A toy quadcopter's battery slides into a bay at the tail, and this door keeps it there. Owners open it by hand at every flight, and it must stay attached.

Measure from the hinge axis, which is vertical, and from the underside of the lower hinge plate; y points out of the tail. The hinge has two 1.8 mm holes: one through that plate, from 0 to 1.1 mm high, the other through the belly above, from 10.4 to 11.5 mm. Bay and plate are one part, which is screwed up under the belly with the door already hung in it. The bay's outer walls lie at x = −1.5 and −29.7. The battery's end face stands at y = −1.7, and foam presses it lightly outward. On the far wall a catch reaches out to x = −31.3; its forward face is at y = −23.2. The battery's two 1.8 mm leads leave side by side at x = −15.6, just under the belly.

The door should swing about 150° clear of the bay. No slides in the tool; 100,000 a year.

Opening by hand at every flight calls for a latch that bends without tiring, so door, pegs and latch are one ABS moulding.

The plate is 2.8 mm thick and bears on the battery's end. Two 1.6 mm pegs turn in the 1.8 mm holes. From the far edge a latch arm runs forward along the bay's wall and hooks about 1.5 mm behind the catch. The arm is 2.3 mm thick and bends over about 21 mm, so freeing it strains the root by 1.5 × 2.3 × 1.5/21² = 1.2 %, which ABS takes repeatedly. The hook's nose is sloped, so the door snaps shut with a push.

A notch in the top edge, 4.8 mm wide and 3.1 mm deep, passes the leads. A recess at the bottom clears the hinge plate. In the mould the door stands on edge, parted half way up the latch arm. Faces taper 0.6° both ways from there, and pegs and hook need no slide.

CAD program (build123d, mm):

```python
"""Battery door. Swings sideways on two pegs; a latch arm snaps 1.5 deep behind the catch on the bay's far wall.

The hinge axis is at x = y = 0; z = 0 lies 19.7 above the underside of the lower hinge plate.
"""

import math
from build123d import *

WALL = 1.1
DRAFT, FINE_DRAFT = 1.0, 0.6  # degrees: on the hinge knuckle; on plate and latch arm
BELLY_DEPTH = 9.3
CRADLE_X = 14.1
CRADLE_DEPTH = 19.7
CRADLE_WALL = 1.1
HINGE = (15.6, 34.9)
HINGE_PEG_D = 1.6
KNUCKLE_R = 1.7
DOOR_T = 2.8
DOOR_GAP = 0.2
CATCH_Y = 11.6
CATCH_H = 1.75
LATCH_T = 2.3
LATCH_Z = (-19.6, -12.0)


def tan(degrees):
    return math.tan(math.radians(degrees))


def outline(corners, z, inset=0.0):
    """A closed wire at height z through corners (x, y, radius), moved inward by inset."""
    points = [Vector(c[0], c[1], z) for c in corners]
    sense = math.copysign(1, sum(a.X * b.Y - b.X * a.Y for a, b in zip(points, points[1:] + points[:1])))
    bends = []
    for k, point in enumerate(points):
        a, b = (point - points[k - 1]).normalized(), (points[(k + 1) % len(points)] - point).normalized()
        turn = math.atan2(a.cross(b).Z, a.dot(b)) * sense
        point += Vector(0, 0, sense).cross(a + b) * (inset / (1 + a.dot(b)))
        r = max(corners[k][2] - math.copysign(1, turn) * inset, 0.2) if len(corners[k]) > 2 else 0
        reach = r * math.tan(abs(turn) / 2)
        bends.append((point - a * reach, point + (b - a).normalized() * (r / math.cos(turn / 2) - r), point + b * reach) if r else (point,))
    edges = []
    for bend, following in zip(bends, bends[1:] + bends[:1]):
        edges += [Edge.make_three_point_arc(*bend)] if len(bend) > 1 else []
        edges.append(Edge.make_line(bend[-1], following[0]))
    return Wire(edges)


def prism(corners, *levels):
    """A solid on that outline through levels (z, inset)."""
    return Solid.make_loft([outline(corners, *level) for level in levels], ruled=True)


def drafted(corners, root, end, draft=DRAFT, inset=0.0):
    """A rib or pocket that has the outline at its end, and grows toward its root."""
    return prism(corners, (root, inset - abs(end - root) * tan(draft)), (end, inset))


def pin(at, d, root, end, draft=DRAFT):
    """A boss or cored hole that is d across at its end, and grows toward its root."""
    height, plane = abs(end - root), Plane((*at, root), z_dir=(0, 0, end - root))
    return Solid.make_cone(d / 2 + height * tan(draft), d / 2, height, plane) if draft else Solid.make_cylinder(d / 2, height, plane)


def oblong(x0, x1, y0, y1, *radius):
    return [(x0, y0, *radius), (x1, y0, *radius), (x1, y1, *radius), (x0, y1, *radius)]


DOOR_BOTTOM, DOOR_TOP = CRADLE_WALL - CRADLE_DEPTH, -BELLY_DEPTH - DOOR_GAP
DOOR_PARTING = sum(LATCH_Z) / 2
LATCH_X = -CRADLE_X - CATCH_H - 0.15 - HINGE[0]  # inner face of the latch arm, from the hinge

inner, outer, catch = -KNUCKLE_R, DOOR_T - KNUCKLE_R, CATCH_Y - 0.08 - HINGE[1]
waisted = lambda corners, low, high: prism(corners, (low, (DOOR_PARTING - low) * tan(FINE_DRAFT)), (DOOR_PARTING, 0), (high, (high - DOOR_PARTING) * tan(FINE_DRAFT)))
back, hook = LATCH_X - LATCH_T, LATCH_X + CATCH_H + 0.05
latch = [(back, outer - 0.1), (back, catch - 2.9), (back + 0.9, catch - 3.2), (hook, catch - 0.6),
         (hook, catch), (LATCH_X, catch), (LATCH_X, inner - 0.8), (LATCH_X + 0.9, inner + 0.1), (LATCH_X + 0.9, outer - 0.1)]
with BuildPart() as door:
    add(waisted(oblong(back - 0.1, -0.3, inner, outer), LATCH_Z[0], DOOR_TOP))
    add(drafted(oblong(CRADLE_X - 5.5 - HINGE[0], 1, -3, 3), LATCH_Z[0] - 1, DOOR_BOTTOM + DOOR_GAP, 3), mode=Mode.SUBTRACT)  # room for the hinge lug
    add([pin((0, 0), 2 * KNUCKLE_R - 0.3, DOOR_PARTING, DOOR_BOTTOM), pin((0, 0), 2 * KNUCKLE_R - 0.3 - 2 * tan(DRAFT) * (DOOR_TOP + DOOR_BOTTOM - 2 * DOOR_PARTING), DOOR_PARTING, DOOR_TOP)])
    add([pin((0, 0), HINGE_PEG_D, DOOR_BOTTOM, -CRADLE_DEPTH, 0), pin((0, 0), HINGE_PEG_D, DOOR_TOP, WALL - BELLY_DEPTH, 0)])
    add(waisted(latch, *LATCH_Z))
    add(drafted(oblong(-2.4 - HINGE[0], 2.4 - HINGE[0], -3, 3), DOOR_TOP + 1, DOOR_TOP - 3.1, 3), mode=Mode.SUBTRACT)  # notch for the cell's lead

result = door.part
```
